This is the front half of a small camera housing that tilts by 90°, from ahead to straight down, under the nose of a toy quadcopter. Datum is the tilt axis; x runs aft, y across, z up.

The rear half meets it at x = 0 and has two screw seats at (y ±4.8, z 6.4), x = 9.2. Both halves close round fixed trunnions, 5 mm across, each with a 7 mm flange from y = 11 to 12. The cheeks behind them are 27 mm apart. The servo inside spans y = -7 to 6 and is 6.2 mm high, its front face at x = -3.1, and must be held from the front.

Three round windows, 4 mm across, show at (±4.8, 6) and (0, -3.2). Behind the lowest sits a camera, 5 x 5 x 3.6 mm, with a 2.9 mm snout. The body is 16.4 mm above the axis and the ground 17.6 mm below. The servo stalls at 20 N mm. 100,000 a year.

Everything here faces along the line of sight, so I draw the ABS moulding in that direction. The lens seats, the camera's pocket and the half-bores for the trunnions then all come out without side cores.

The shell has 1.1 mm walls and an eight-sided face, raked by 7°. Its lower edge swings at a radius of about 13.3 mm, which leaves 4 mm to the ground. On each side half a round housing, 12 mm across, ends 0.25 mm short of the cheek. Its end wall lies outside the trunnion's flange, so the pod cannot be pushed off sideways.

Shallow pockets in the face leave raised rings round three 4.16 mm lens seats. Only the lowest is bored through, 3.1 mm for the snout, with a shallow square seat behind. The seat is 0.4 mm deep at its lower edge and runs out just above the camera's middle, so it guides the camera from below and from the sides; upward only the snout's bore holds it, with 0.1 mm of play. Two ribs press on the servo's front. Two posts run back to x = 9.2, with 1.0 mm pilot holes, so short screws driven from behind close the housing.

The part in build123d (millimetres):

```python
"""Pod front."""

import math
from build123d import *

ADD, CUT, KEEP = Mode.ADD, Mode.SUBTRACT, Mode.INTERSECT
DRAFT = 0.8
SIDES = (-1, 1)


def lean(height, draft=DRAFT):
    return abs(height) * math.tan(math.radians(draft))


SHELL_PILOT = 1.1
ARM_PILOT = 1.0
ARM_BOSS = 3.0
BARREL_D = 12
BARREL_Y = 13.25
TRUNNION_D = 5
POD_HALF = 11
POD_WALL = 1.1
POD_SECTION = [(8, -9.3), (10.2, -7.3), (POD_HALF, 7), (8, 10.4)]
POD_FACE = [(6, -8.6), (7.3, -7.4), (9.8, 7.2), (7.7, 10)]
POD_FACE_X, POD_RAKE, POD_SHOULDER_X = -11.3, 7, -4.8
LENSES, LENS_D, LENS_RING_D = [(-4.8, 6), (4.8, 6), (0, -3.2)], 4, 6.4
POD_SCREWS, POD_JOINT_X = [(s * 4.8, 6.4) for s in SIDES], 9.2
SERVO_Y0 = -7
SERVO_Y1 = 6
SERVO_NOSE = 3.1


def box(x0, x1, y0, y1, r=0):
    return [(x0, y0, r), (x1, y0, r), (x1, y1, r), (x0, y1, r)]


def inset(points, by):
    """An outline of corners (x, y) or (x, y, radius), moved inward."""
    spots = [Vector(*p[:2]) for p in points]
    way = math.copysign(1, sum(a.cross(b).Z for a, b in zip(spots, spots[1:] + spots[:1])))
    out = []
    for k, p in enumerate(spots):
        u, v = (p - spots[k - 1]).normalized(), (spots[(k + 1) % len(spots)] - p).normalized()
        q = p + Vector(-u.Y - v.Y, u.X + v.X) * (way * by / (1 + u.dot(v)))
        r = points[k][2] if len(points[k]) > 2 else 0
        out.append((q.X, q.Y, r and max(r - by * math.copysign(1, way * u.cross(v).Z), 0.1)))
    return out


def sketch(points, plane):
    with BuildSketch(plane) as s:
        with BuildLine():
            Polyline(*[p[:2] for p in points], close=True)
        make_face()
        for p in points:
            if len(p) > 2 and p[2]:
                fillet(s.vertices().sort_by_distance(p[:2])[0], p[2])
    return s.sketch


def pad(points, z0, z1, draft=DRAFT, mode=ADD, on=Plane.XY):
    """The outline at z0, drawn to z1 and narrowing on the way."""
    if draft:
        return loft([sketch(points, on.offset(z0)), sketch(inset(points, math.copysign(lean(z1 - z0, draft), draft)), on.offset(z1))], ruled=True, mode=mode)
    return extrude(sketch(points, on.offset(z0)), z1 - z0, dir=on.z_dir, mode=mode)


def peg(at, d, z0, z1, draft=DRAFT, mode=ADD, on=Plane.XY, tip=None):
    """A round of diameter d at z0, narrowing toward z1."""
    tip = d - 2 * lean(z1 - z0, draft) if tip is None else tip
    plane = Plane(on.from_local_coords((*at, z0)), x_dir=on.x_dir, z_dir=on.z_dir * math.copysign(1, z1 - z0))
    return add(Solid.make_cylinder(d / 2, abs(z1 - z0), plane) if tip == d else Solid.make_cone(d / 2, tip / 2, abs(z1 - z0), plane), mode=mode)


def screw_hole(at, z0, z1, pilot=SHELL_PILOT, on=Plane.XY):
    """A cored pilot hole with its lead-in."""
    peg(at, pilot, z0, z1, 0, CUT, on)
    peg(at, pilot + 0.4, z0, z0 + math.copysign(0.3, z1 - z0), mode=CUT, on=on, tip=pilot - 0.1)


ALONG_Y = Plane.XZ  # sketches in (x, z); the offset runs toward -y
ALONG_X = Plane.YZ  # sketches in (y, z)


def pod_outline(half, by=0):
    return inset([(y, z, 1.2) for y, z in half] + [(-y, z, 1.2) for y, z in half[::-1]], by)


def face_plane(depth=0):
    return Plane((POD_FACE_X + depth, 0, 0), x_dir=(0, 1, 0), z_dir=(math.cos(math.radians(POD_RAKE)), 0, math.sin(math.radians(POD_RAKE))))


def lens_x(z):
    """Where the seat of a lens lies behind the raked face."""
    return POD_FACE_X - z * math.tan(math.radians(POD_RAKE)) + 1.3


def pod_barrels(way, by=0):
    """Half of the round pivot housing on each side, or the room that lies inside it."""
    with BuildPart() as barrels:
        tilt = lean(8)
        peg((0, 0), BARREL_D - 2 * by, -15, 15, 0, on=ALONG_Y)
        pad([(0, by - BARREL_Y), (0, BARREL_Y - by), (way * 8, BARREL_Y - by - tilt), (way * 8, by + tilt - BARREL_Y)], -8, 8, 0, KEEP)
    return barrels.part


pockets = [[(1.2, 2.6), (3.5, 1.9), (8.1, 3.4), (8.4, 7), (7, 9), (1.2, 9)], [(0, 1.9), (5.9, -1), (5.9, -7.4), (-5.9, -7.4), (-5.9, -1)]]
pockets = [[(*p, 0.8) for p in outline] for outline in (pockets[0], [(-y, z) for y, z in pockets[0]], pockets[1])]
with BuildPart() as pod:
    loft([sketch(pod_outline(POD_SECTION), ALONG_X), sketch(pod_outline(POD_SECTION, 0.1), ALONG_X.offset(POD_SHOULDER_X)), sketch(pod_outline(POD_FACE), face_plane())], ruled=True)
    add(pod_barrels(-1))
    loft([sketch(pod_outline(POD_SECTION, POD_WALL), ALONG_X), sketch(pod_outline(POD_SECTION, POD_WALL + 0.1), ALONG_X.offset(POD_SHOULDER_X + 0.2)), sketch(pod_outline(POD_FACE, 0.85), face_plane(2.4))], ruled=True, mode=CUT)
    add(pod_barrels(-1, POD_WALL), mode=CUT)
    peg((0, 0), TRUNNION_D + 0.2, -15, 15, 0, CUT, ALONG_Y)
    for outline in pockets:
        pad(outline, -0.01, 1.1, 20, CUT, face_plane())
    for y, z in LENSES:
        x = lens_x(z)
        peg((y, z), LENS_RING_D - 0.4 * (z > 0), x + 1, x - 1.2, 4, on=ALONG_X)
        peg((y, z), LENS_D + 0.16, x, x - 2, 0, CUT, ALONG_X)
        peg((y, z), LENS_D + 0.9, x - 0.85, x - 2, -5, CUT, ALONG_X)  # the step in the ring
    x = lens_x(LENSES[2][1])
    peg(LENSES[2], 3.1, x - 1, x + 4, 0, CUT, ALONG_X)
    pad(box(-2.62, 2.62, LENSES[2][1] - 2.62, LENSES[2][1] + 2.62), x + 4, x + 1, mode=CUT, on=ALONG_X)  # seat of the camera
    for at in POD_SCREWS:
        peg(at, ARM_BOSS + 0.4, -10.1, POD_JOINT_X, 0.6, on=ALONG_X)
        screw_hole(at, POD_JOINT_X, POD_JOINT_X - 3.7, ARM_PILOT, ALONG_X)
    for y in (SERVO_Y0 + 2, SERVO_Y1 - 2):  # ribs that clamp the servo
        pad(box(y - 0.6, y + 0.6, -2, 2.5), -9.5, -SERVO_NOSE, 0.5, on=ALONG_X)

result = pod.part
```
